- Fixed axle of a mower's hub motor; the wheel turns on it. 200,000 a year.
- Datum: the stator's inboard face, z outward.
- Stator: 15 mm bore, z = 0 to 9, must not turn. Peak torque 5 N·m.
- Bearings with 12 mm bore at z = -20 to -12 and 10 to 18; a lip seal on 12 mm at z = -26.5 to -21.5. A wave washer needs 0.6 mm inboard of the outer bearing. Bearings, seal and washer must slide on from the ends.
- The drum's inside ends at z = 28.8.
- The chassis holds the axle from z = -84 to -50, in a slot 11.8 mm wide, on a steel plate 29.8 mm long, centred at z = -67.
- A 5 mm cable runs from the stator to the inboard end, bent to no less than 15 mm radius. At that end a grommet, made for a 6 mm hole, seals it in the axle.
- Wheel load 214 N at z = 15.5.
- Wet, fertiliser.

Bearing seats, a through bore and wet surroundings lead to 303 stainless bar, which turns easily and needs no plating.

The cable sets the 6 mm bore. It enters by a 5.8 mm hole slanted at 45°, which spares it a square corner. That hole comes out in a collar 16.8 mm across, where there is metal to spare. The collar also locates the stator and the inner bearing. The stator's seat is 15.04 mm, a press fit.

The journals are 11.99 mm, so the bearings slide on. The shank is relieved to 11.5 mm, so bearing and seal pass it freely.

A flat 30 mm long, 4.2 mm from the axis, lies on the steel plate and takes the torque: about 33 MPa at its edge. It is also the weakest section in bending. 214 N x 67.5 mm over 111 mm³ gives 130 MPa, about half of the steel's yield strength.

The outer end runs on past its bearing and guides the drum on as the magnets reach the stator.

The model, in OpenSCAD:

```openscad
// Axle. Hollow for the motor's lead; the flat on the steel plate takes the motor's torque.
//
// The stator's inboard face, the brief's datum, lies at z = 2 here: each z is 2 mm more than in the brief. y points down.

$fn = 96;

HUB_BEARING = [12, 28, 8];  // 6001-2RS
INNER_BEARING_Z = -18;
OUTER_BEARING_Z = 12;
AXLE_END = -87;
AXLE_FLAT = [-80, -50];
AXLE_FLAT_R = 4.2;
AXLE_BORE = 6;
AXLE_COLLAR = [16.8, 2];
STATOR_SEAT = 15;
STATOR_FIT = 0.04;
AXLE_D = 11.5;  // bearing and lip seal pass the shank freely; the inner rings slide on g6 journals
JOURNAL_D = 11.99;
JOURNAL_LEAD = [-30, -28];
AXLE_NOSE = 30;  // it enters the drum's bearing just as the magnets reach the stator
WAVE_GAP = 0.6;
LEAD_HOLE = [5.8, -11];
LEAD_SLANT = 45;
SPOT_FACE = [6.4, 8.8];  // the lead's hole starts on it: its diameter, and how far along the hole it lies from the axis

r = AXLE_D / 2;
journal = JOURNAL_D / 2;
collar = AXLE_COLLAR[0] / 2;
seat = (STATOR_SEAT + STATOR_FIT) / 2;
inner = INNER_BEARING_Z + HUB_BEARING[2];
outer = OUTER_BEARING_Z - WAVE_GAP;

module half_section() {
    polygon([
        [AXLE_BORE / 2, AXLE_END], [r - 0.8, AXLE_END], [r, AXLE_END + 0.8],
        [r, JOURNAL_LEAD[0]], [journal, JOURNAL_LEAD[1]], [journal, inner],
        [collar, inner], [collar, AXLE_COLLAR[1]],
        [seat, AXLE_COLLAR[1]], [seat, outer - 0.3], [seat - 0.3, outer],
        [journal, outer], [journal, AXLE_NOSE - 0.8], [journal - 0.8, AXLE_NOSE],
        [AXLE_BORE / 2, AXLE_NOSE]
    ]);
}

module axle() {
    difference() {
        rotate_extrude() half_section();

        translate([-AXLE_D / 2, AXLE_FLAT_R, AXLE_FLAT[0]])
            cube([AXLE_D, 3, AXLE_FLAT[1] - AXLE_FLAT[0]]);

        // slanted, so that the lead bends at three diameters
        translate([0, 0, LEAD_HOLE[1]]) rotate([-LEAD_SLANT, 0, 0]) {
            cylinder(d = LEAD_HOLE[0], h = 18);
            translate([0, 0, SPOT_FACE[1]]) cylinder(d = SPOT_FACE[0], h = 9);
        }
    }
}

axle();
```
